Two cameras look forward from a rover's sensor plate, one above the other, with their front faces in one plane. One piece should hold both, so that their relation never changes. Datum: that front plane, mid-width, at the sensor plate's underside (mm).

- Tracking camera, 55 g: 24.5 high, 12.5 deep, centre 10.8 up. Two M3 threads in its back, 50 apart, 4 deep.
- Depth camera, 72 g: 25 high, 25 deep, centre 36.3 up. Two M3 threads in its back, 45 apart, 4 deep.
- A plug, 12 wide, enters each back 36 to the left of the middle.
- Sensor plate: cut away to 21.5 behind the front plane. Two M3 threads, open from below, at 28 behind and ±20 across.
- Driving shakes it; the views must stay steady.
- Quantity: 100 a year.

The depth camera is 12.5 mm deeper than the tracking camera. With faces flush, their backs lie in two planes, so the bracket is a stepped upright: foot, lower wall, a 12.5 mm step back, upper wall. Three bends in one laser-cut strip of 1.9 mm 5052-H32 make it, and no tool is needed for 100 a year.

The step comes 25 mm above the foot's underside, between the two cameras' heights. The foot lies under the sensor plate and reaches 21 mm back from the lower wall, far enough for its two screws.

The plugs limit the width. Their near side is 30 mm from the middle, and at 58 mm wide the bracket leaves them 1 mm. That still holds the 50 mm screw spacing, with 4 mm from hole centre to edge. All holes are 3.4 mm for M3. The top corners have a 3 mm radius, and the piece is anodised black.

The model, in CadQuery:

```python
"""Camera bracket. A stepped upright that takes two M3 screws of each camera.

The origin is mid-width on the lower wall's front face, at the foot's underside: 12.5 mm behind the brief's datum and 1.9 mm below it. The cameras look to -y, and z points up.
"""

import cadquery as cq

THIN_T = 1.9
CLEAR = {2.5: 2.9, 3: 3.4, 4: 4.5, 5: 5.8}  # clearance holes
SIDES = (1, -1)
T265_L = 12.5
T265_SCREWS = 50
D435_L = 25
D435_SCREWS = 45
T265_RISE = 12.7
D435_RISE = 38.2
BRACKET_W, BRACKET_KNEE, BRACKET_H, BRACKET_FOOT_L, BRACKET_HOLE_X, BRACKET_HOLE_Y = 58, 25, 44, 21, 20, 15.5
BRACKET_STEP = D435_L - T265_L

CAMERA_HOLES = [(side * span / 2, z) for span, z in ((T265_SCREWS, T265_RISE), (D435_SCREWS, D435_RISE)) for side in SIDES]

line = [(BRACKET_STEP, BRACKET_H), (BRACKET_STEP, BRACKET_KNEE), (0, BRACKET_KNEE), (0, 0), (BRACKET_FOOT_L, 0)]
back = [
    (BRACKET_STEP + THIN_T, BRACKET_H),
    (BRACKET_STEP + THIN_T, BRACKET_KNEE - THIN_T),
    (THIN_T, BRACKET_KNEE - THIN_T),
    (THIN_T, THIN_T),
    (BRACKET_FOOT_L, THIN_T),
]
bracket = cq.Workplane("YZ").polyline(line + back[::-1]).close().extrude(BRACKET_W / 2, both=True)

# Each bend has an inner radius of THIN_T and an outer radius of twice that
bends = [(line[1], back[1]), (back[2], line[2]), (back[3], line[3])]
for inner, outer in bends:
    for (y, z), radius in ((inner, THIN_T), (outer, 2 * THIN_T)):
        bracket = bracket.edges("|X").edges(cq.selectors.NearestToPointSelector((0, y, z))).fillet(radius)

bracket = bracket.edges("|Y").edges(">Z").fillet(3)
bracket = bracket.copyWorkplane(cq.Workplane("XZ")).pushPoints(CAMERA_HOLES).hole(CLEAR[3])
bracket = (
    bracket.copyWorkplane(cq.Workplane("XY", origin=(0, 0, THIN_T)))
    .pushPoints([(side * BRACKET_HOLE_X, BRACKET_HOLE_Y) for side in SIDES])
    .hole(CLEAR[3], THIN_T)
)

result = bracket
```
